Inside a rover's differential, two idler gears turn slowly through small angles. Each needs an axle that can be brought in through the case's end wall. Six are needed a year.

Datum: centre of the differential, distances along the idler's axis, mm.

- End wall: 26 to 31, with a 39.5 hole; M3 threads on a 23 radius at 30, 150, 210 and 330° from horizontal.
- Case: top and bottom 23 from the axis; a lid and a frame lie beyond.
- Gear with pressed-in bronze bush: bore 8, from 13.4 to 26, flange included; it must be kept on the axle when the assembly is handled.
- Load: 1250 N across the axle, centred 15 from the datum: 625 N from each of the two side gears that the idler meshes with.
- Grease inside, sand outside.

Axle and cover can be one piece, which closes the hole and centres the gear in the same move. It is turned, with journal and spigot from one chucking so that they stay in line.

The journal is a cantilever. The load sits 11 mm from its root, and on 8 mm diameter that gives 1250 x 11.1 / 49 = 283 MPa. 7075-T6 yields at about 500 MPa, so it carries this with a factor of 1.8. Bare aluminium would gall in the bronze, so the piece is hard anodised and the journal runs on that layer. The coating adds 0.04 mm to a diameter, so journal and spigot are turned that much smaller.

A groove near the tip takes an E-clip, which keeps the gear on with 0.1 mm of play at the other end.

The flange is 53 mm across for its screws, more than the case is high. Two flats, 44 mm apart, bring it inside the case's top and bottom. A 32 mm recess, 4 mm deep, lightens the back and leaves a 3.4 mm web.

CAD program (CadQuery, mm):

```python
"""Idler cap."""

import math
import cadquery as cq

CLEAR = {2: 2.4, 2.5: 2.9, 3: 3.4, 4: 4.8}  # ISO 273, medium; coarse for M4
LEAD_IN = 0.4
SLIP = 0.02
GEAR_MODULE = 1.5
GEAR_TEETH = 24
GEAR_FACE = 8
IDLER_BACK = 24
IDLER_BUSH_FLANGE = (16, 2)
CASE_X = 31
END_PLAY = 0.1
PORT_D, JOURNAL_D, JOURNAL_FROM = 39.5, 8, 11  # an idler goes in through each end wall, on the journal of its cap
IDLER_CAP_D, IDLER_CAP_FLATS, IDLER_CAP_T, IDLER_CAP_RECESS = 53, 44, 2.5, (32, 4)
CAP_SCREW_R, CAP_SCREW_ANGLES = 23, (30, 150, 210, 330)
HARD_COAT = 0.04  # what hard anodising adds to a diameter
ECLIP_GROOVE_D = 7
ECLIP_GROOVE_W = 1


def sin(a):
    return math.sin(math.radians(a))


def cos(a):
    return math.cos(math.radians(a))


GEAR_R = GEAR_MODULE * GEAR_TEETH / 2
GEAR_TOE = 1 - GEAR_FACE * cos(45) / GEAR_R  # size of the teeth at their small end
GEAR_ROOT = -1.25 * GEAR_MODULE - 0.2
GEAR_FRONT = (GEAR_R - GEAR_ROOT * sin(45)) * GEAR_TOE
CAP_SCREW_AT = [(CAP_SCREW_R * cos(a), CAP_SCREW_R * sin(a)) for a in CAP_SCREW_ANGLES]
CAP_FACE, CAP_BACK, ECLIP_GROOVE_AT = IDLER_BACK + IDLER_BUSH_FLANGE[1] + END_PLAY, CASE_X + IDLER_CAP_T, GEAR_FRONT - END_PLAY - ECLIP_GROOVE_W
CAP_JOURNAL_R, CAP_SPIGOT_R = (JOURNAL_D - HARD_COAT - 0.03) / 2, (PORT_D - HARD_COAT - SLIP) / 2

journal = (
    cq.Workplane("XY", origin=(0, 0, JOURNAL_FROM))
    .circle(CAP_JOURNAL_R)
    .extrude(CAP_FACE - JOURNAL_FROM)
    .faces("<Z")
    .chamfer(LEAD_IN)
)
groove = (
    cq.Workplane("XY", origin=(0, 0, ECLIP_GROOVE_AT))
    .circle(ECLIP_GROOVE_D / 2 + 2)
    .circle(ECLIP_GROOVE_D / 2)
    .extrude(ECLIP_GROOVE_W)
)
spigot = (
    cq.Workplane("XY", origin=(0, 0, CAP_FACE))
    .circle(CAP_SPIGOT_R)
    .extrude(CASE_X - CAP_FACE)
    .faces("<Z")
    .chamfer(LEAD_IN)
)

# Two flats on the flange
flats = cq.Workplane("XY", origin=(0, 0, CASE_X)).rect(2 * IDLER_CAP_D, IDLER_CAP_FLATS).extrude(IDLER_CAP_T)
flange = cq.Workplane("XY", origin=(0, 0, CASE_X)).circle(IDLER_CAP_D / 2).extrude(IDLER_CAP_T).intersect(flats)

result = (
    journal.cut(groove)
    .union(spigot)
    .union(flange)
    .faces(">Z")
    .workplane(origin=(0, 0, CAP_BACK))
    .hole(*IDLER_CAP_RECESS)
    .pushPoints(CAP_SCREW_AT)
    .hole(CLEAR[3], IDLER_CAP_T)
)
```
